Five infrared obstacle sensors and one wall sensor look out of a floor robot's bumper, and this part hides them while letting their light through. It sits in a recess round the front half of the bumper. Taking the floor under the robot's centre as datum, the recess runs from z 37 to 62.3, is 2 mm deep, and stops at y 15.5 on both sides with 3.5 mm corners. The bumper's face has a radius of 160 mm at z 25 and leans in by 0.6°. The robot meets furniture at 0.3 m/s with 3.2 kg, but a pad lower down, 3.5 mm proud, touches first. 50,000 are needed a year.

Dark polycarbonate looks black but passes infrared, and it is tough enough for a part in the line of knocks. I mould it as one half ring 2 mm thick, so it fills the recess flush, with 0.15 mm of play at top, bottom and ends. It is drawn straight forward. Because the ends stop at y 15.65, even there the faces stand 5.6° to the draw, and the ring releases without side cores for its curve. The top and bottom edges are bevelled by 0.2 mm toward the back, which leads the band into its recess. The last 14° at each end stand 0.8 mm proud as panels, still well behind the pad. Each panel has two shallow grooves, 27.7 mm long and 6.4 mm high, formed by side slides. Adhesive holds the band.

The model, in build123d:

```python
"""Window band."""

import math
from build123d import *

TOP = 76
SEAM = 25
DRAFT = 1
STEEP = 0.6
SIDES = 1, -1  # right, left
BUMPER_R = 160
BAND_Z, BAND_END, BAND_T, PANEL_ANGLE = (37, 62.3), 15.5, 2, 20
PANEL_SLOT_Y, PANEL_SLOT_Z, PANEL_SLOT_H = (24.7, 52.4), (45, 54.8), 6.4


def polar(r, angle, about=(0, 0)):
    return about[0] + r * math.cos(math.radians(angle)), about[1] + r * math.sin(math.radians(angle))


def handed(at, side):
    return side * at[0], *at[1:]


def poly(*points, side=1):
    with BuildSketch() as sketch:
        Polygon(*[handed(p, side) for p in points], align=None)
    face = sketch.face()
    return face if face.normal_at().Z > 0 else -face


def rect(x0, x1, y0, y1, r=0, side=1):
    with BuildSketch() as sketch:
        with Locations((side * (x0 + x1) / 2, (y0 + y1) / 2)):
            Rectangle(abs(x1 - x0), abs(y1 - y0))
        if r:
            fillet(sketch.vertices(), r)
    return sketch.face()


def slot(a, b, width):
    with BuildSketch() as sketch:
        with Locations(((a[0] + b[0]) / 2, (a[1] + b[1]) / 2)):
            SlotCenterToCenter(math.dist(a, b), width, rotation=math.degrees(math.atan2(b[1] - a[1], b[0] - a[0])))
    return sketch.face()


def wedge(a0, a1, r=220):
    return poly((0, 0), *[polar(r, a0 + (a1 - a0) * k / 4) for k in range(5)])


def prism(sketch, z0, z1, taper=DRAFT, on=Plane.XY):
    """The sketch at z0, extruded to z1; it narrows on the way by the taper."""
    with BuildPart() as feature:
        extrude(sketch.moved(Pos(0, 0, z0)), z1 - z0, dir=(0, 0, 1))
        if taper:
            sides = [f for f in feature.faces() if abs(f.normal_at().Z) < 0.01]
            draft(sides, Plane((0, 0, z0), z_dir=(0, 0, z1 - z0)), taper)
    return feature.part.moved(on.location)


def along_x(sketch, x0, x1, taper=0):
    """The sketch is drawn in y and z."""
    return prism(sketch, x0, x1, taper, Plane.YZ)


def turned(profile, at=(0, 0), span=(0, 360)):
    """A profile in (radius, z), revolved about an upright axis."""
    section = Plane.XZ * (poly(*profile) if isinstance(profile, list) else profile)
    with BuildPart() as feature:
        revolve(section, Axis.Z, span[1] - span[0])
    return feature.part.moved(Pos(*at) * Rot(0, 0, span[0]))


def lean(height, angle=STEEP):
    return abs(height) * math.tan(math.radians(angle))


def cut(*tools):
    add(list(tools), mode=Mode.SUBTRACT)


def join(*features):
    add(list(features))


def bumper_r(z):
    return BUMPER_R - lean(z - SEAM)


def band(proud, play):
    (z0, z1), taper = (BAND_Z[0] + play, BAND_Z[1] - play), 0.2
    flare = proud * taper / BAND_T
    ring = turned([(bumper_r(z0 + taper) - BAND_T, z0 + taper), (bumper_r(z0) + proud, z0 - flare), (bumper_r(z1) + proud, z1 + flare), (bumper_r(z1 - taper) - BAND_T, z1 - taper)], span=(2, 178))
    corners = [along_x(rect(0, BAND_END + 3.5, z0 - 2, z1 + 2) - rect(BAND_END + play, 60, z0 - 0.3, z1 + 0.3, 3.5), s * 150, s * 170) for s in SIDES]
    return ring.cut(*corners)


with BuildPart() as window:
    add(band(0, 0.15) & prism(wedge(PANEL_ANGLE, 180 - PANEL_ANGLE), SEAM, TOP, 0))
    join(*[band(0.8, 0.15) & prism(wedge(a, a + PANEL_ANGLE), SEAM, TOP, 0) for a in (0, 180 - PANEL_ANGLE)])
    skin = turned([(bumper_r(SEAM) - 0.1, SEAM), (170, SEAM), (170, TOP), (bumper_r(TOP) - 0.1, TOP)], span=(0, 180))
    ends = [slot((PANEL_SLOT_Y[0] + PANEL_SLOT_H / 2, z), (PANEL_SLOT_Y[1] - PANEL_SLOT_H / 2, z), PANEL_SLOT_H) for z in PANEL_SLOT_Z]
    cut(*[along_x(one, s * 140, s * 165) & skin for one in ends for s in SIDES])

result = window.part
```
